We need the outer cover of a left prosthetic foot, 1,000 a year plus yearly replacements. It must look like a bare foot of size 25 (250 mm), with toes, and fit a normal shoe. Measure x from the back of the heel and z from the sole.

Inside lies a separate rubber sole bed that bears the wearer's load and can go into your mould. A spring module is pushed in toes first. Its heel leaf is 42 mm wide and ends at x 9, with its top face at z 13; the cover must hold that end down, yet let go by hand. A metal ankle block, 38 mm wide, comes out at the top and must stay free to rock between x 17 and x 88. Expect rain, sweat and constant flexing at the ball of the foot.

The bed takes the load, so the cover can be a thin skin that stretches. It is skin-coloured rubber, poured round the sole bed in a mould of upper, sole and core. The mould parts near the foot's widest outline.

The wall is 2.5 mm, thin enough to be levered off a one-piece core through the collar. Over the instep, where so thin a skin would sag, four ribs 3 mm high stiffen it. The last 20 mm of the toes are solid, and grooves and shallow nails shape them outside.

At the heel a lip reaches to x 15 with its underside at z 13, so it catches 6 mm of the leaf. Its sloping top leads the leaf in when the heel is pressed down. The opening is about 57 mm across at its widest, which leaves about 9 mm on each side of the block there. A rim about 7 mm wide and 5 mm thick keeps it in shape.

The part in FreeCAD (millimetres):

```python
"""Shell."""

import math
import FreeCAD as App
import Part
from FreeCAD import Vector

FOOT_L = 250
SKIN = [
    (0, -32, 32, 0, 98, 25, 0, 0, 0.3, -0.2, 1.6, 2.8),
    (30, -34, 36, 0, 103, 24, 0, 0, 0.4, -0.2, 1.7, 2.9),
    (60, -34, 37, 1, 110, 24, 0, 0, 0.0, 0.0, 2.3, 2.9),
    (85, -33, 38, 1, 89, 24, 0, 0, -0.2, 0.3, 2.5, 2.7),
    (110, -33, 41, 1, 72, 22, 0, 0, -0.5, 0.4, 2.2, 2.7),
    (140, -34, 45, 1, 54, 18, 0, 2, -0.6, 0.2, 2.0, 3.0),
    (170, -31, 50, 0, 39, 15, 0, 4, -0.6, 0.0, 2.1, 3.3),
    (200, -25, 53, 1, 32, 15, -2, 2, -0.6, -0.1, 2.3, 3.2),
    (225, -20, 53, 4, 28, 17, -4, 0, -0.6, -0.4, 2.6, 2.8),
    (250, -18, 52, 7, 28, 18, -5, 0, -0.6, -0.6, 2.6, 2.6),
]
HEEL_PLAN, HEEL_ROUND, HEEL_LEAN = 36, 22, 10  # length of the heel's round end in plan and at the sole; forward lean of its back, degrees
TOES = [(0.33, 250, 6), (0.55, 244, 3), (0.73, 233, 3), (0.87, 220, 3), (1, 204, 7)]  # share of the width at its outer side, x of its tip, notch behind the next tip
TOE_ROUND, TOE_FLANK = 13, 72  # length of a toe's round tip; angle at which two toes meet
TOE_FAN_X, GROOVE_X, GROOVE_SHARE = 110, 178, 0.42  # the toe line starts to slant; grooves start; their depth as a share of the toe's upper half
NAILS = [(238, -7, 13, 12), (235, 13, 9, 8), (225, 27, 8, 7), (213, 38, 7, 6), (198, 47, 6, 5)]  # x, y, length, width
NAIL_DEEP, NAIL_FROM_Z = 0.5, 15
WALL, TOE_SOLID = 2.5, 20  # the skin strips off a one-piece core; the sole bed in it bears the load
RIB_XS, RIB_T, RIB_H, RIB_FOOT_Z = range(126, 170, 14), 2.5, 3, 20  # ribs make the instep as stiff as a wall of 4
COLLAR = [(5, -5, 7), (8, -15, 7), (17, -24, 7), (32, -30, 7), (47, -34, 7), (62, -36, 7), (76, -34, 7), (88, -28, 7), (98, -17, 7), (101, -5, 7),
          (98, 8, 7), (91, 19, 6), (84, 26, 4.5), (72, 32, 6), (54, 35, 7), (32, 34, 7), (19, 23, 7), (9, 8, 7)]  # x, y of its edge, and the rim's width there
RIM = [(-20, 69), (20, 69), (48, 67.5), (62, 68), (84, 74), (104, 77), (140, 78)]  # x, z of the rim's top face
RIM_FALL = 0.03  # toward the outer side
RIM_T = 5
COLLAR_X, COLLAR_FROM_Z, COLLAR_ENDS = 55, 25, (100, 150)  # middle of the opening; the skin starts to rise toward the collar; it runs out over the instep
FLARE, FLARE_H, FLARE_ENDS_X = 3, 2, 125  # under the rim the skin sweeps out to a crisp edge, which blends into the instep
TAB_X, TAB_Y, TAB_W, TAB_T, DIMPLE_D, DIMPLE_DEEP = 89, -2, 12, 2.5, 7, 0.6
LIP_X, LIP_Z, LIP_T = 15, 13, 5.5  # ledge that snaps over the heel spring
SEAT_Z = 31


def tan(degrees):
    return math.tan(math.radians(degrees))


def ease(start, end, x):
    t = min(max((x - start) / (end - start), 0), 1)
    return t * t * (3 - 2 * t)


def quarter_round(t):
    return math.sqrt(1 - (1 - min(t, 1)) ** 2)


def between(rows, x):
    """The row at x, on smooth curves through the given rows."""
    k = min(max(sum(row[0] <= x for row in rows) - 1, 0), len(rows) - 2)
    before, a, b, after = rows[max(k - 1, 0)], rows[k], rows[k + 1], rows[min(k + 2, len(rows) - 1)]
    step, t = b[0] - a[0], (x - a[0]) / (b[0] - a[0])
    return [p + (q - p) * t * t * (3 - 2 * t) + step * t * (1 - t) * ((1 - t) * (q - o) / (b[0] - before[0]) - t * (r - p) / (after[0] - a[0]))
            for o, p, q, r in zip(before[1:], a[1:], b[1:], after[1:])]


def spline(points, **options):
    curve = Part.BSplineCurve()
    curve.interpolate([Vector(*point) for point in points], **options)
    return curve


def toe_lines(sculpted):
    """The skin's lengthwise lines as they cross the toes: angle round the section, how far the line through the toe tips lies back there,
    how far the toe's own outline lies behind that, and how deep in a groove the line runs (0 to 1). The room inside has no single toes."""
    lean, full = SKIN[-1][8], SKIN[-1][10]
    sides = [-1, *(2 * toe[0] - 1 for toe in TOES)]
    tips = [(-1, 0), *(((a + b) / 2, FOOT_L - toe[1]) for a, b, toe in zip(sides, sides[1:], TOES)), (1, FOOT_L - TOES[-1][1] + 5)]
    notches = [FOOT_L - 0.8 * TOE_ROUND, *(beside[1] - toe[2] for toe, beside in zip(TOES, [*TOES[1:], TOES[-1]]))]
    lines = []
    for k, (_, tip, _) in enumerate(TOES):
        for way in (-1, 1):
            free, drop = (k, way) in ((0, -1), (len(TOES) - 1, 1)), tip - notches[k + (way > 0)]
            reach, count = (math.pi / 2, 6 if k else 10) if free else (math.radians(TOE_FLANK), 5 if k else 8)
            count = count if sculpted else count // 2
            for j in range(count, 0, -1) if way < 0 else range(count + free):
                across, side = math.sin(reach * j / count) / math.sin(reach), (1 - math.cos(reach * j / count)) / (1 - math.cos(reach))
                v = (sides[k] + sides[k + 1] + way * across * (sides[k + 1] - sides[k])) / 2
                u = max(min((2 * v - lean) / (1 + math.sqrt(1 + lean * lean - 2 * lean * v)), 1), -1)
                turn = math.atan2((1 - abs(u) ** full) ** (1 / full), -u)
                line, blunt = between(tips, v)[0], drop if free else min(drop, TOE_ROUND / 2)
                own = FOOT_L - tip + blunt * side + (drop - blunt) * side**3 - line
                lines.append((turn, line, own, 0 if free else side) if sculpted else (turn, line, max(own, 0) * free, 0))
    return lines


def section(x, wall):
    """Points on the upper and the lower half of the section at x, each from the inner to the outer side. With a wall: of the room inside."""
    y0, y1, z0, z1, mid, fall, hollow, crest, arch, full_top, full_sole = between(SKIN, x)
    grooves, forefoot = GROOVE_SHARE * ease(GROOVE_X, FOOT_L - 8, x), ease(60, GROOVE_X, x)
    if wall:
        y0, y1, z0, z1 = y0 + wall, y1 - wall, z0 + wall, z1 - wall * math.hypot(1, between(SKIN, x + 1)[3] - z1)
        z1, z0 = z1 - (z1 - mid) * grooves, z0 + (mid - z0) * grooves / 4
    end = FOOT_L - TOE_SOLID * bool(wall)
    wide, low = quarter_round((x - wall) / (HEEL_PLAN - wall)), quarter_round((x - wall) / (HEEL_ROUND - wall))
    thick, tip = quarter_round((end - x) / (TOE_ROUND - 2 * wall)), max(1 - (end - x) / (1.7 * TOE_ROUND), 0) ** 1.4
    lines, halves = toe_lines(not wall), []
    for high, dip, lean, full, grooved in ((z1 - mid, hollow, crest, full_top, grooves), ((z0 - mid) * low, 0, arch, full_sole, grooves * 0.7 * ease(FOOT_L - 35, FOOT_L, x))):
        points = []
        for k, (turn, line, own, groove) in enumerate(lines):
            even = math.pi * k / (len(lines) - 1)
            turn = even + (turn - even) * forefoot if 0 < k < len(lines) - 1 else even
            reach = (abs(math.cos(turn)) ** full + abs(math.sin(turn)) ** full) ** (-1 / full)
            u, h = -reach * math.cos(turn), reach * math.sin(turn)
            v = u + lean * (1 - u * u) / 2
            z = mid + fall * v + (high - dip * (1 - v * v) ** 4) * h * thick * (1 - grooved * groove)
            back = line * ease(TOE_FAN_X, FOOT_L, x) + own * tip - (z - mid) * tan(HEEL_LEAN) * (1 - ease(0, 70, x))
            points.append((x - back, (y0 + y1) / 2 + (y1 - y0) / 2 * wide * v, z))
        halves.append(points)
    return halves


def stations(wall):
    """x of the lofted sections, closer together round the heel and the toe tips."""
    end, tip = FOOT_L - TOE_SOLID * bool(wall), TOE_ROUND - 2 * wall
    heel = [wall + (HEEL_PLAN - wall) * (1 - math.cos(math.radians(a))) for a in range(2, 91, 8)]
    toe = [end - tip * (1 - math.cos(math.radians(a))) for a in (90, 73, 57, 42, 28, 15, 3)]
    return heel + [heel[-1] + (toe[0] - heel[-1]) * k / 34 for k in range(1, 34)] + toe


def rim_z(x, y):
    return between(RIM, x)[0] - RIM_FALL * y


def polar(x, y):
    """Bearing and distance from the middle of the opening."""
    return math.degrees(math.atan2(y, x - COLLAR_X)), math.hypot(x - COLLAR_X, y)


def all_round(points):
    """An outline in plan as rows of bearing and distance."""
    return sorted((bearing + turn, far) for bearing, far in (polar(x, y) for x, y in points) for turn in (-360, 0, 360))


def collar_rows():
    """Bearing, distance of the plain foot's skin at the rim's height, and how far the collar's edge lies outside it."""
    level = []
    for station in (0.1, 0.5, *range(1, COLLAR_ENDS[1], 2)):
        top = [(Vector(x, y, 0), z - rim_z(x, y)) for x, y, z in section(station, 0)[0]]
        level += [tuple(a + (b - a) * (under / (under - over)))[:2] for (a, under), (b, over) in zip(top, top[1:]) if under * over < 0]
    edge = spline([(x, y, 0) for x, y, _ in COLLAR], PeriodicFlag=True)
    around = [edge.value(edge.parameterAtDistance(edge.length() * k / 72, edge.FirstParameter)) for k in range(72)]
    plain, collar = all_round(level), all_round([(point.x, point.y) for point in around])
    rows = []
    for bearing in range(-195, 196, 15):
        far = between(plain, bearing)[0]
        rows.append((bearing, far, between(collar, bearing)[0] - far))
    return rows


COLLAR_ROWS = collar_rows()


def toward_collar(x, y, z, flared):
    """A point of the plain foot, drawn out so that the skin rises to the collar in one sweep."""
    bearing, far = polar(x, y)
    plain, gap = between(COLLAR_ROWS, bearing)
    rim = rim_z(x, y)
    rise = ease(COLLAR_FROM_Z, rim + RIM_T, z) / ease(COLLAR_FROM_Z, rim + RIM_T, rim)
    flare = FLARE * (1 - ease(COLLAR_X, FLARE_ENDS_X, x))
    out = ((gap - flare) * rise + flared * flare * (1 + math.tanh((z - rim) / (2 * FLARE_H)))) * (1 - ease(*COLLAR_ENDS, x)) / max(far, plain)
    return x + (x - COLLAR_X) * out, y + y * out, z


def heel_face(half):
    """Closes one half of the first section, ruled from side to side."""
    middle = half.parameterAtDistance(half.length() / 2, half.FirstParameter)
    inner, outer = half.copy(), half.copy()
    inner.segment(half.FirstParameter, middle)
    outer.segment(middle, half.LastParameter)
    outer.reverse()
    return inner.makeRuledSurface(outer).toShape()


def foot_body(wall=0.0):
    """The foot as one loft, up past the collar. With a wall: the room inside."""
    sections = [[spline([toward_collar(*point, not wall) for point in half], Parameters=[float(k) for k in range(len(half))])
                 for half in section(x, wall)] for x in stations(wall)]
    wires = [Part.Wire([half.toShape() for half in halves]) for halves in sections]
    sides = Part.makeLoft(wires, False, False, False, 8).Faces
    heel = [heel_face(half) for half in sections[0]]
    upper, lower = sections[-1]
    skin = Part.makeCompound([*sides, *heel, upper.makeRuledSurface(lower).toShape()])
    skin.sewShape()
    body = Part.makeSolid(skin.Shells[0])
    if not body.isValid():
        body.fix(1e-7, 1e-7, 1e-7)
    return body


def opening_points():
    """The rim's inner edge in plan."""
    ways = [Vector(b[0] - a[0], b[1] - a[1], 0).normalize() for a, b in zip(COLLAR[-1:] + COLLAR, COLLAR[1:] + COLLAR[:1])]
    return [(x - way.y * width, y + way.x * width) for (x, y, width), way in zip(COLLAR, ways)]


def above_rim(drop=0):
    """All that lies over the rim's face, lowered by drop."""
    side = 80
    points = [Vector(x, -side, rim_z(x, -side) - drop) for x in range(RIM[0][0], RIM[-1][0] + 1, 10)]
    edge = spline(points).toShape()
    frame = Part.makePolygon([points[-1], Vector(RIM[-1][0], -side, 150), Vector(RIM[0][0], -side, 150), points[0]])
    profile = Part.Face(Part.Wire([edge, *frame.Edges]))
    return profile.extrude(Vector(0, 2 * side, -2 * side * RIM_FALL))


def rounded_block(x, y, z, length, width, height, radius):
    """A block with round upright edges, centred on x and y."""
    block = Part.makeBox(length, width, height, Vector(x - length / 2, y - width / 2, z))
    return block.makeFillet(radius, [e for e in block.Edges if e.BoundBox.ZLength > height / 2])


def shell_outside():
    foot = foot_body()
    nail_beds = foot.translated(Vector(0, 0, -NAIL_DEEP))
    nails = [rounded_block(x, y, NAIL_FROM_Z, length, width, SEAT_Z, 0.4 * width).cut(nail_beds) for x, y, length, width in NAILS]
    outside = foot.cut(nails).cut(above_rim())
    dimple = TAB_X + DIMPLE_D / 2 + 1.5
    return outside.cut(Part.makeCylinder(DIMPLE_D / 2, RIM_T, Vector(dimple, TAB_Y, rim_z(dimple, TAB_Y) - DIMPLE_DEEP)))


def shell_room():
    """The hollow that takes the sole bed and the springs, with its mouth."""
    rib_room = foot_body(WALL + RIB_H)
    ribs = [Part.makeBox(RIB_T, FOOT_L, RIM[0][1], Vector(x - RIB_T / 2, -FOOT_L / 2, RIB_FOOT_Z)).cut(rib_room) for x in RIB_XS]

    tab = rounded_block(TAB_X + TAB_W / 2, TAB_Y, 0, TAB_W, TAB_W, FOOT_L / 2, 1.5)
    tab = tab.common(above_rim(TAB_T))

    room = foot_body(WALL).cut(ribs).cut(above_rim(RIM_T))
    mouth = spline([(x, y, RIM[0][1] - 2 * RIM_T) for x, y in opening_points()], PeriodicFlag=True)
    room = room.fuse(Part.Face(Part.Wire([mouth.toShape()])).extrude(Vector(0, 0, 6 * RIM_T)))
    room = room.cut(tab)

    # heel lip with its lead-in
    profile = [(-5, LIP_Z), (LIP_X, LIP_Z), (LIP_X, LIP_Z + 2), (LIP_X - 5, LIP_Z + LIP_T), (-5, LIP_Z + LIP_T), (-5, LIP_Z)]
    lip = Part.Face(Part.makePolygon([Vector(x, -FOOT_L / 4, z) for x, z in profile])).extrude(Vector(0, FOOT_L / 2, 0))
    return room.cut(lip)


outside, room = shell_outside(), shell_room()

result = outside.cut(room)
Part.show(result)
```
